- Purpose: fixes a small retract unit into a model's wing and ties the two halves of its body together.
- Datum: the body's blunt end on the centre line; x toward the tail, y across.
- Body: flat underside with 1.35 mm holes, 4.3 deep, at x 4.6, y ±3.4 and x 21.6, y ±7.2, for 1.7 x 6 countersunk thread-forming screws.
- Wing: four 2.2 mm countersunk screws at x 3.15 and 21.15, y ±12.5, driven from the outer side.
- Leg: an 8 mm wide block, x 11.2 to 18.8 when down, dips about 2 mm below the body as it swings. Its 3 mm wire sweeps from there out past the tail side.
- Landing: 30 N up the leg and 1 N m that tips the body along x.
- Recess in the wing: 36 mm wide.
- Outdoor use, some damp; 40,000 a year.

The leg sweeps out toward the tail, so the plate is a U: a 10.6 mm opening from x 9.2 to the open end, which leaves 1.3 mm beside the block. Each arm is then 10.7 mm wide, enough for a wing screw and a body screw.

PA6-GF30, moulded in a plain two-plate tool, gives all eight holes and their countersinks without machining. The plate is 2.4 mm thick. A 5 mm countersink takes 1.25 mm of that, and the 6 mm body screws still reach 3.6 mm into their 4.3 mm holes. The body's screw rows are 17 mm apart, so 1 N m puts about 59 N on a pair. The 30 N up the leg also lifts the body off the plate; it acts at x 14.8, so the tail pair takes 30 x 10.2 / 17 = 18 N of it. That makes up to 77 N on a pair, or 38 N a screw; how well they hold in the body is to be tested.

The outline is 24.3 x 32 mm with 2.3 mm corners and 1 degree of draft. Shallow 4.8 mm recesses surround the wing holes on the body side.

CAD program (CadQuery, mm):

```python
"""Flange."""

import cadquery as cq

WIDTH = 32
DRAFT = 1
FLANGE_L, FLANGE_T, FLANGE_R = 24.3, 2.4, 2.3
OPENING_X, OPENING_W = 9.2, 10.6
MOUNT_PITCH, MOUNT_D, MOUNT_SINK_D = (18, 25), 2.5, 5
MOUNT_RING_D, MOUNT_RING_DEPTH = 4.8, 0.15
NOSE_SCREW, SIDE_SCREW = (4.6, 3.4), (21.6, 7.2)  # x, y of the flange screws
FLANGE_HEAD_D = 3.1
FLANGE_CLEAR_D = 1.9


def flange_screws():
    return [(x, side * y) for x, y in (NOSE_SCREW, SIDE_SCREW) for side in (-1, 1)]


def flange_plate():
    outline = (
        cq.Sketch()
        .push([(FLANGE_L / 2, 0)])
        .rect(FLANGE_L, WIDTH)
        .reset()
        .push([(OPENING_X + FLANGE_L / 2, 0)])
        .rect(FLANGE_L, OPENING_W, mode="s")
        .reset()
        .vertices("not (<X or >X)")
        .fillet(0.3)
        .reset()
        .vertices("<X or >X")
        .fillet(FLANGE_R)
        .reset()
    )
    top_face = cq.Plane((0, 0, FLANGE_T), (1, 0, 0), (0, 0, -1))
    return cq.Workplane(top_face).placeSketch(outline).extrude(FLANGE_T, taper=DRAFT)


def mount_holes():
    return [(FLANGE_L / 2 + i * MOUNT_PITCH[0] / 2, j * MOUNT_PITCH[1] / 2) for i in (-1, 1) for j in (-1, 1)]


outer_face = cq.Plane((0, 0, 0), (1, 0, 0), (0, 0, -1))
mount_rings = (
    cq.Workplane("XY", origin=(0, 0, FLANGE_T))
    .pushPoints(mount_holes())
    .circle(MOUNT_RING_D / 2)
    .extrude(-MOUNT_RING_DEPTH)
)
flange = (
    flange_plate()
    .copyWorkplane(cq.Workplane(outer_face))
    .pushPoints(mount_holes())
    .cskHole(MOUNT_D, MOUNT_SINK_D, 90)
    .pushPoints(flange_screws())
    .cskHole(FLANGE_CLEAR_D, FLANGE_HEAD_D, 90)
    .cut(mount_rings)
)

result = flange
```
